This is the hub insert of a 60 mm robot wheel. It takes the drive from a coupling, receives the screws that clamp the wheel's two plates, and is the face the user sees.

- 12,000 a year, indoor use.
- Datum: wheel middle plane, z outward along the axle.
- Coupling: a hexagon 6.7 mm across flats at its root and 11.8 mm long, coming from inboard, with its end at z = 3.8. Its flats taper 0.6° each, to 6.45 mm across at the end. No lash is wanted at 78 N mm.
- Wheel screw: 2.5 mm, put in from outside along the axle, head 4.8 mm.
- Outer plate's cup: 14.7 mm radius at z = 11.6, floor at z = -1.6. Four recesses 5.1 mm across and 0.8 mm deep lie on an 11 mm radius at 45°.
- Four 2.2 mm tapping screws come up through those recesses, with their tips at z = 3.5.
- The inner plate leaves an 11.1 mm round passage on the axle from z = -2 inboard.

Two sets of screws meet here from opposite sides, so a closed floor separates them, 1.6 mm thick and 1.1 mm over the plate screws' pilots. Outside it, five V-shaped spokes 1.3 mm wide leave a well for the wheel screw, which passes a 3.3 mm hole. Inside it stand the bosses and the socket. ABS, injection moulded, makes all this in one straight pull.

The four 4.8 mm bosses reach z = -2.4 and sit in the cup's recesses. Their 1.75 mm pilots take 5.9 mm of each screw, its point included.

The hexagon socket is 6.85 mm across flats at its mouth, with the coupling's taper, in a 10.8 mm boss, so it slides on. Six crush ribs, a pair on every other face, then stand 0.05 mm into the coupling and remove the lash. Each rib is 1.2 mm off its flat's middle, so full torque puts 78 / (3 x 1.2) = 22 N on each of three.

The rim is 29 mm across, 0.2 mm clear of the cup all round. A 0.3 mm flat on it keeps the gate's mark off the cup.

The model, in CadQuery:

```python
"""Spoked centre. Five V-shaped spokes on a closed floor, round a five-sided well for the wheel screw."""

import cadquery as cq
from math import atan2, cos, degrees, hypot, radians, sin, tan

TRACK = 148
SHEET = 1.5
SHELL_W = 100
SLIP_PLAY = 0.15                            # least play across a moulded seat that a piece is pushed into
DRAFT, SLIM_DRAFT, LEAD_IN, ROOT_R = 1, 0.6, 0.4, 0.5
JOINT_Z = -4
OUTER_FLOOR = 2.4
PLATE_SCREWS, SCREW_AT, SCREW_ANGLE = 4, 11, 45
CENTRE_Z, CENTRE_R, CENTRE_RING = 11.6, 14.5, 1.3
GATE_FLAT = 0.3                                                     # on the ring, so that the gate's vestige clears the cup
SPOKES, SPOKE_W, SPOKE_ROOT, SPOKE_SPREAD, SPOKE_BLEND, SPOKE_CREST = 5, 1.3, 7, 17, 0.6, 0.4
BOSS_D, BOSS_SINK, BOSS_PILOT, BOSS_FLOOR = 4.8, 0.8, 1.75, 1.1
SOCKET_D, SOCKET_L, CENTRE_HOLE, CENTRE_FLOOR = 10.8, 11.3, 3.3, 1.6
COUPLING_L = 27.3
HEX_AF = 6.7
HEX_L = 11.8
SHAFT_SEAT = 7                                                      # how deep the motor's shaft enters the coupling
RIB_R, RIB_CRUSH, RIB_AT, RIB_RAMP = 0.4, 0.05, 1.2, 0.8            # crush ribs in the socket: a pair on a flat, each so far off its middle
SHAFT_OUT = 9
WALL_IN = SHELL_W / 2 - SHEET
COUPLING_Z = WALL_IN + SHAFT_OUT - SHAFT_SEAT - TRACK / 2
SOCKET_FLOOR_Z = COUPLING_Z + COUPLING_L
WELL_Z = SOCKET_FLOOR_Z + CENTRE_FLOOR
BOSS_SEAT_Z = JOINT_Z + OUTER_FLOOR - BOSS_SINK


def polar(r, angle):
    return r * cos(radians(angle)), r * sin(radians(angle))


def slope(height, angle=DRAFT):
    return height * tan(radians(angle))


def level(z):
    return cq.Workplane("XY", origin=(0, 0, z))


def inner_edges(face):
    return [edge for wire in face.innerWires() for edge in wire.Edges()]


def crush_rib(length, lean):
    """A round rib along z for a socket's wall on the +x side, with its crest RIB_CRUSH into what goes in at x = 0, and a ramp at its start"""
    return (
        cq.Workplane("XZ")
        .polyline([(0, 0), (RIB_R / 2, 0), (RIB_R, RIB_RAMP), (RIB_R, length), (0, length)])
        .close()
        .revolve(360, (0, 0), (0, 1))
        .rotate((0, 0, 0), (0, 1, 0), -lean)
        .translate((RIB_R - RIB_CRUSH, 0, 0))
    )


# the circle is turned so that its seam falls on a spoke
pockets = cq.Sketch().push([cq.Location((0, 0, 0), (0, 0, 1), SPOKE_SPREAD)]).circle(CENTRE_R - CENTRE_RING)
for k in range(SPOKES):
    angle, pitch = k * 360 / SPOKES, 360 / SPOKES
    x0, y0 = polar(SPOKE_ROOT, angle)
    for x1, y1 in (polar(CENTRE_R, angle - SPOKE_SPREAD), polar(CENTRE_R, angle + SPOKE_SPREAD), polar(SPOKE_ROOT, angle + pitch)):
        middle = cq.Location(((x0 + x1) / 2, (y0 + y1) / 2, 0), (0, 0, 1), degrees(atan2(y1 - y0, x1 - x0)))
        pockets = pockets.push([middle]).rect(hypot(x1 - x0, y1 - y0), SPOKE_W, mode="s")
pockets = pockets.reset().vertices().fillet(SPOKE_BLEND).reset()

rib = crush_rib(SOCKET_L, SLIM_DRAFT)

centre_h = CENTRE_Z - SOCKET_FLOOR_Z
flat_x = CENTRE_R - GATE_FLAT
gate = (
    cq.Workplane("XZ")
    .polyline([
        (flat_x, CENTRE_Z),
        (flat_x - slope(centre_h), SOCKET_FLOOR_Z),
        (CENTRE_R + 1, SOCKET_FLOOR_Z),
        (CENTRE_R + 1, CENTRE_Z),
    ])
    .close()
    .extrude(CENTRE_R, both=True)
)
centre = level(CENTRE_Z).circle(CENTRE_R).extrude(-centre_h, taper=DRAFT).cut(gate)
centre = centre.cut(level(CENTRE_Z).placeSketch(pockets).extrude(WELL_Z - CENTRE_Z, taper=DRAFT))
centre = centre.edges().filter(lambda e: abs(e.Center().z - WELL_Z) < 0.01).fillet(LEAD_IN)
centre = centre.newObject(inner_edges(centre.faces(">Z").val())).fillet(SPOKE_CREST)

# bosses for the plate screws
centre = centre.union(
    level(SOCKET_FLOOR_Z)
    .polarArray(SCREW_AT, SCREW_ANGLE, 360, PLATE_SCREWS)
    .circle(BOSS_D / 2)
    .extrude(BOSS_SEAT_Z - SOCKET_FLOOR_Z, taper=SLIM_DRAFT)
)
centre = centre.cut(
    level(BOSS_SEAT_Z)
    .polarArray(SCREW_AT, SCREW_ANGLE, 360, PLATE_SCREWS)
    .circle(BOSS_PILOT / 2)
    .extrude(WELL_Z - BOSS_FLOOR - BOSS_SEAT_Z, taper=SLIM_DRAFT)
)

# socket for the coupling's hexagon
centre = centre.union(
    level(SOCKET_FLOOR_Z)
    .circle(SOCKET_D / 2 + slope(SOCKET_L, SLIM_DRAFT))
    .extrude(-SOCKET_L, taper=SLIM_DRAFT)
)
underside = max(centre.faces("|Z").vals(), key=lambda f: f.Area())
centre = centre.newObject(inner_edges(underside)).fillet(ROOT_R)
hex_r = (HEX_AF + SLIP_PLAY) / 2 / cos(radians(30))
centre = centre.cut(
    level(SOCKET_FLOOR_Z - HEX_L)
    .polyline([polar(hex_r, k * 60) for k in range(6)])
    .close()
    .extrude(HEX_L, taper=SLIM_DRAFT)
)
centre = centre.faces("<Z").edges().chamfer(LEAD_IN)

ribs_z = SOCKET_FLOOR_Z - SOCKET_L + LEAD_IN            # six ribs take up the hexagon's play
ribs_x = HEX_AF / 2 - slope(HEX_L - SOCKET_L + LEAD_IN, SLIM_DRAFT)
for angle in (30, 150, 270):
    for y in (-RIB_AT, RIB_AT):
        centre = centre.union(rib.translate((ribs_x, y, ribs_z)).rotate((0, 0, 0), (0, 0, 1), angle))

centre = centre.cut(level(WELL_Z).circle(CENTRE_HOLE / 2).extrude(-CENTRE_FLOOR))

result = centre
```
